Two cables enter a motor's terminal box side by side. This plate presses their rubber seal home and, with a separate jaw, takes the pull off their cores. Zero is the middle of its face on the box.

- Cables: 12.2 mm at +8 mm across and 8.8 mm at −9.5 mm, both at mid-height. Their plugs are already on and cannot pass a closed hole.
- Box: M4 threads at ±21.5 mm across, at mid-height.
- Seal: rubber, 34.5 × 21.5 mm, standing slightly proud until pressed.
- Jaw: comes from below, 28.3 mm wide, 6.8 mm thick and 9.5 mm high. It must stop with its top 4 mm below mid-height, drawn up by an M3 screw at −1.5 mm across. Under the larger cable it is hollowed, and a rib in the hollow then ends 5.5 mm below mid-height.
- Each jacket is to be squeezed by about a tenth.
- Dust and water jets, 5,000 plates a year.

The plugs decide the shape: both openings are slots, 13 and 10 mm wide and open downward, so that the plate drops over the cables. A wider opening across their lower ends takes the jaw, with 0.15 mm of play on each side at its narrowest.

Between the slots stands a web about 6 mm wide. Its foot is faced 4 mm below mid-height, which makes it the jaw's stop, and it is tapped M3 for 8 mm. The squeeze therefore depends on sizes and not on how hard the screw is turned.

A rib 1 mm high crosses the top of each slot. Over the smaller cable it leaves 5 − 1 + 4 = 8.0 mm down to the jaw, 9 % less than the jacket. Over the larger it leaves 6.5 − 1 + 5.5 = 11.0 mm down to the rib in the jaw's hollow, 10 % less.

The plate is 51 × 27 × 6.8 mm, enough to cover the seal and reach both screws. It is die-cast in A380. The die parts at half thickness, so draft runs both ways and costs the slots under 0.2 mm a side.

CAD program (CadQuery, mm):

```python
"""Entry plate."""

from math import radians, tan
import cadquery as cq

STOCK = 0.6
DRAFT = 1.5
RIB_DRAFT = 3
CORE_D = {3: 2.5, 4: 3.3, 5: 4.2, 6: 5, 8: 6.8}  # tap drills
CLEAR_D = {3: 3.4, 4: 4.5, 6: 6.6}
POINT = 140  # drill point
SHORT_TAP = 8
SHORT_DRILL = 10.5
ENTRY_W, ENTRY_H, ENTRY_T, ENTRY_R, ENTRY_EDGE_R, ENTRY_STEP = 51, 27, 6.8, 4, 1, 0.2
ENTRY_SCREW_AT = 21.5
ENTRIES = [(8, 13), (-9.5, 10)]  # across and width: for the power cable of 12.2, and the feedback cable of 8.8
JAW_W = 29
JAW_TOP = -4
JAW_SCREW_AT, WEB_SPOT_D = -1.5, 10  # from below into the web between the cables
BITE_H, BITE_W, BITE_FOOT = 1, 0.8, 2.4  # with the jaw drawn home, these ribs squeeze each cable by a tenth


def lean(depth, angle):
    """How far a drafted wall moves over that depth."""
    return depth * tan(radians(angle))


def tapped_hole(d, thread, depth, point=POINT):
    """A blind tapped hole from y = 0 upward, with its drill's point."""
    r = CORE_D[d] / 2
    return (
        cq.Workplane("XY")
        .polyline([(0, 0), (d / 2, 0), (d / 2, thread), (r, thread), (r, depth), (0, depth + lean(r, 90 - point / 2))])
        .close()
        .revolve(360, (0, 0), (0, 1))
    )


def bite(length, plane):
    """A rib across a cable: along the plane's normal, standing on its x axis."""
    foot = (BITE_FOOT / 2, -0.2)
    profile = (
        cq.Sketch()
        .polygon([foot, (BITE_W / 2, BITE_H), (-BITE_W / 2, BITE_H), (-BITE_FOOT / 2, -0.2), foot])
        .vertices(">Y")
        .fillet(0.3)
        .reset()
    )
    return cq.Workplane(plane).placeSketch(profile).extrude(length / 2, both=True)


def entry_plate_casting():
    """z = 0 lies on the box. All draft runs from the parting line half way through; both slots are open downward, to lay the cables in."""
    half = ENTRY_T / 2
    plate = cq.Workplane("XY")
    for way, step in ((1, 0), (-1, ENTRY_STEP)):
        profile = (
            cq.Sketch()
            .rect(ENTRY_W - 2 * step, ENTRY_H - 2 * step)
            .vertices()
            .fillet(ENTRY_R - step)
            .reset()
        )
        parting = cq.Plane((0, 0, -half), (1, 0, 0), (0, 0, way))
        plate = plate.add(cq.Workplane(parting).placeSketch(profile).extrude(half, taper=DRAFT))
    plate = plate.combine().faces("<Z").edges().fillet(ENTRY_EDGE_R)

    openings = (
        cq.Workplane("XY", origin=(0, JAW_TOP - STOCK / 2 - ENTRY_H / 2, 0))
        .rect(JAW_W, ENTRY_H)
        .extrude(-half, taper=RIB_DRAFT)
    )
    for across, d in ENTRIES:
        openings = openings.union(
            cq.Workplane("XY", origin=(across, -ENTRY_H / 2, 0))
            .slot2D(ENTRY_H + d, d, 90)
            .extrude(-half, taper=RIB_DRAFT)
        )
    for x in (ENTRY_SCREW_AT, -ENTRY_SCREW_AT):
        openings = openings.union(
            cq.Workplane("XY", origin=(x, 0, 0))
            .circle(CLEAR_D[4] / 2 + lean(half, RIB_DRAFT))
            .extrude(-half, taper=RIB_DRAFT)
        )
    plate = plate.cut(openings).cut(openings.mirror("XY", (0, 0, -half)))

    for across, d in ENTRIES:
        plate = plate.union(bite(d, cq.Plane((across, d / 2, -half), (0, 0, 1), (1, 0, 0))))
    return plate


# The foot of the web is the jaw's stop, and takes its screw
web_foot = (JAW_SCREW_AT, JAW_TOP, -ENTRY_T / 2)
result = (
    entry_plate_casting()
    .cut(cq.Workplane("XZ", origin=web_foot).circle(WEB_SPOT_D / 2).extrude(STOCK))
    .cut(tapped_hole(3, SHORT_TAP, SHORT_DRILL).translate(web_foot))
)
```
